Each wrist joint of a greenhouse robot arm is open at its rear end for assembly and must be closed there to IP54, yet open again on site; three joints per arm make 150 a year. The datum is the plane of four evenly spaced bosses inside the housing, with M2.5 threads at a radius of 34.2 mm, each with its own small O-ring. The housing's mouth, 74.6 mm in diameter, rises 4 mm above that plane, and on its edge lies a trim ring 2.5 mm thick with a 61 mm bore, held by the same screws. Within a 50 mm circle, wires stand up to 4 mm above the plane; two bundles that rise from the housing's wall still stand 3 mm above it out to a 56 mm circle.

The sealing has to survive repeated opening, so I seal on the round mouth and not on a flat face. The cap's rim is 74.45 mm in diameter and 4 mm high, and fills the mouth. A groove in it holds a 1 mm O-ring in a 0.8 mm gap, squeezed by a fifth.

Four 2.9 mm holes in the rim pass the screws. The middle rises through the trim ring as a crown of 60.7 mm and ends flush with it, 6.5 mm above the bosses. Underneath it is hollowed to 57 mm, which leaves a 1.5 mm skin and 5 mm of room for the wires.

An O-ring makes a cap stick. Once the trim ring is off, a groove 1.2 mm wide round the crown's foot gives a lever its hold.

It is turned from 6061 bar, drilled in a jig and painted on the crown alone. The rim is masked, with its groove and underside: it has only 0.075 mm of play on each side, which a coat of paint would fill.

CAD program (CadQuery, mm):

```python
"""Small cap. z runs outward along the joint's axis from its far end; the bosses' plane is at z = 91.5."""

import cadquery as cq

CLEARANCE = 2.9  # M2.5
CAP_RIM, CAP_SKIN, CAP_CORD = 4, 1.5, 1
PRY_WIDTH, PRY_DEPTH = 1.2, 0.8  # round the crown's foot, under the trim ring

length, ring_t, ring_bore = 98, 2.5, 61
mouth, cap_r = 74.6, 34.2  # casting
end = length - ring_t  # the housing's cap end
cap_seat = end - CAP_RIM

# radii
rim = (mouth - 0.15) / 2
crown = (ring_bore - 0.3) / 2
room = (ring_bore - 4) / 2
groove, lip = crown - PRY_DEPTH, end + PRY_WIDTH

# O-ring groove in the rim
seal_bore = round(mouth - 1.7 * CAP_CORD) / 2
middle, half = cap_seat + CAP_RIM / 2, 0.7 * CAP_CORD

cap_section = [
    (0, length - CAP_SKIN),
    (room, length - CAP_SKIN),
    (room, cap_seat + 2.5),
    (room + 2.5, cap_seat),
    (rim - 0.3, cap_seat),
    (rim, cap_seat + 0.3),
    (rim, middle - half),
    (seal_bore, middle - half),
    (seal_bore, middle + half),
    (rim, middle + half),
    (rim, end),
    (groove, end),
    (groove, lip),
    (crown, lip),
    (crown, length - 0.3),
    (crown - 0.3, length),
    (0, length),
]

cap = cq.Workplane("XZ").polyline(cap_section).close().revolve(360, (0, 0, 0), (0, 1, 0))

cap_holes = (
    cq.Workplane("XY", origin=(0, 0, end))
    .polarArray(cap_r, 45, 360, 4)
    .circle(CLEARANCE / 2)
    .extrude(-(CAP_RIM + 0.5))
)

result = cap.cut(cap_holes)
```
